Design the foot that closes a frame corner of a bench engraver and stands it on the bench, 6,000 a year. The datum is the rail's axis at its end face, 45 mm above the bench; the rail is 20 mm square, and at its end the upright outboard edge is chamfered 1 mm to clear a bend. M5 screws hold the foot on that axis, in the cross member 25 mm inboard, and on the rail's outboard side 10 mm from the end. A belt 6 mm wide leaves the rail between 6.5 and 10 mm above the axis. A rubber pad, 24 mm across and 1 mm thick, goes beneath, centred 7.5 mm inboard and 13 mm in from the end. The corner carries up to 25 N. At the end of travel a gantry plate, its inner face 11.5 mm outboard of the axis, must be stopped 20 mm from the rail's end, against 66 N.

Three faces at right angles, 6,000 times a year, suit a pressing: 2.5 mm DC01 steel, blanked, bent and powder coated.

The end face covers rail and cross member. A flange along the rail's outboard side takes the third screw, so the corner is held square in two planes. That flange is 20 mm long and its outside lies 12.5 mm from the axis, so its edge catches the gantry plate by 1 mm and serves as the travel stop.

The sole turns in under the rail as a round tab of 26 mm, a little larger than the pad. At its 23 mm neck, 25 N on a lever of about 14 mm gives 25 x 14.25 / 24 = 15 MPa, far below yield.

A notch 6.6 mm wide, open at the top, lets the belt out. A relief slot separates the two bends where they meet.

The model, in FreeCAD:

```python
"""Right foot."""

import math

import FreeCAD as App
import Part
from FreeCAD import Vector

CLEAR = {2.5: 2.9, 3: 3.4, 5: 5.5}  # ISO 273 clearance holes
PROFILE = 20  # 20-series V-slot, slotted on two opposite faces
HALF = PROFILE / 2
RAIL_Z = 45
PAD_T = 1
FOOT_T, FOOT_BEND = 2.5, 1.25
FOOT_SOLE = PAD_T - RAIL_Z
FOOT_EDGE = [(-35, HALF), (-35, -HALF), (-23, -29)]  # inboard edge of the end face
FOOT_FLANGE_TOP, FOOT_FLANGE_TOE = 20, 5
FOOT_TAB_X, FOOT_TAB_Y, FOOT_TAB_D, FOOT_NECK, FOOT_TAB_HOLE = -7.5, 13, 26, 23, 5
FOOT_NUT_X = -25
BELT_WAY_W, BELT_WAY_FLOOR = 6.6, 6.5  # the belt's way out, between the end screw and the profile's face
PLATE_CORNER = 2


def end_holes(top):
    """The end screw's hole, and above it the belt's way out."""
    screw = Part.makeCylinder(CLEAR[5] / 2, FOOT_T, Vector(0, 0, 0), Vector(0, -1, 0))
    way = Part.makeBox(BELT_WAY_W, FOOT_T, top - BELT_WAY_FLOOR, Vector(-BELT_WAY_W / 2, -FOOT_T, BELT_WAY_FLOOR))
    way = way.makeFillet(0.4, [e for e in way.Edges if e.BoundBox.YLength > FOOT_T / 2])
    return [screw, way]


def foot_face():
    """The flat of the corner foot that lies on the rail's end."""
    outer, knee, neck = HALF - FOOT_BEND, FOOT_SOLE + FOOT_T + FOOT_BEND, FOOT_TAB_X + FOOT_NECK / 2
    points = [
        (neck + FOOT_T, knee),
        (neck + FOOT_T, FOOT_SOLE),
        (outer, FOOT_SOLE),
        (outer, HALF),
        *FOOT_EDGE,
        (neck - FOOT_NECK, knee),
        (neck, knee),
    ]
    outline = Part.makePolygon([Vector(x, 0, z) for x, z in points])
    relief = Part.Arc(
        Vector(neck, 0, knee),
        Vector(neck + FOOT_T / 2, 0, knee + FOOT_T / 2),
        Vector(neck + FOOT_T, 0, knee),
    ).toShape()  # bend relief
    face = Part.Face(Part.Wire(outline.Edges + [relief])).extrude(Vector(0, -FOOT_T, 0))
    corners = [
        e for e in face.Edges
        if e.BoundBox.YLength > FOOT_T / 2 and e.CenterOfMass.x < neck - FOOT_NECK - 1
    ]
    face = face.makeFillet(PLATE_CORNER, corners)
    nut = Part.makeCylinder(CLEAR[5] / 2, FOOT_T, Vector(FOOT_NUT_X, 0, 0), Vector(0, -1, 0))
    for hole in end_holes(PROFILE) + [nut]:
        face = face.cut(hole)
    return face


def foot_flange():
    """The flange on the rail's side."""
    points = [
        (FOOT_BEND, HALF),
        (FOOT_BEND, FOOT_SOLE),
        (FOOT_FLANGE_TOE, FOOT_SOLE),
        (FOOT_FLANGE_TOP, -HALF),
        (FOOT_FLANGE_TOP, HALF),
        (FOOT_BEND, HALF),
    ]
    outline = Part.makePolygon([Vector(HALF, y, z) for y, z in points])
    flange = Part.Face(outline).extrude(Vector(FOOT_T, 0, 0))
    corners = [
        e for e in flange.Edges
        if e.BoundBox.XLength > FOOT_T / 2 and e.CenterOfMass.y > FOOT_BEND + 1
    ]
    flange = flange.makeFillet(PLATE_CORNER, corners)
    return flange.cut(Part.makeCylinder(CLEAR[5] / 2, FOOT_T, Vector(HALF, HALF, 0), Vector(1, 0, 0)))


def foot_sole():
    left, right = FOOT_TAB_X - FOOT_NECK / 2, FOOT_TAB_X + FOOT_NECK / 2
    # where the neck runs into the round tab
    shoulder = FOOT_TAB_Y - math.sqrt((FOOT_TAB_D / 2) ** 2 - (FOOT_NECK / 2) ** 2)
    neck = Part.makePolygon([
        Vector(left, shoulder, FOOT_SOLE),
        Vector(left, FOOT_BEND, FOOT_SOLE),
        Vector(right, FOOT_BEND, FOOT_SOLE),
        Vector(right, shoulder, FOOT_SOLE),
    ])
    tab = Part.Arc(
        Vector(right, shoulder, FOOT_SOLE),
        Vector(FOOT_TAB_X, FOOT_TAB_Y + FOOT_TAB_D / 2, FOOT_SOLE),
        Vector(left, shoulder, FOOT_SOLE),
    ).toShape()
    sole = Part.Face(Part.Wire(neck.Edges + [tab])).extrude(Vector(0, 0, FOOT_T))
    return sole.cut(Part.makeCylinder(FOOT_TAB_HOLE / 2, FOOT_T, Vector(FOOT_TAB_X, FOOT_TAB_Y, FOOT_SOLE)))


def foot_bend(turn, length):
    bend = Part.makeCylinder(FOOT_BEND + FOOT_T, length, Vector(0, 0, 0), Vector(0, 0, 1), 90)
    bend = bend.cut(Part.makeCylinder(FOOT_BEND, length))
    return bend.rotated(Vector(0, 0, 0), Vector(0, 0, 1), turn)


side_bend = foot_bend(-90, HALF - FOOT_SOLE).translated(Vector(HALF - FOOT_BEND, FOOT_BEND, FOOT_SOLE))

# turned to run along x, with its profile in the YZ plane
along_x = App.Placement(
    Vector(FOOT_TAB_X - FOOT_NECK / 2, FOOT_BEND, FOOT_SOLE + FOOT_T + FOOT_BEND),
    App.Rotation(Vector(1, 1, 1), 120),
)
sole_bend = foot_bend(180, FOOT_NECK).transformed(along_x.toMatrix())

result = foot_face().multiFuse([foot_flange(), foot_sole(), side_bend, sole_bend]).removeSplitter()
Part.show(result)
```
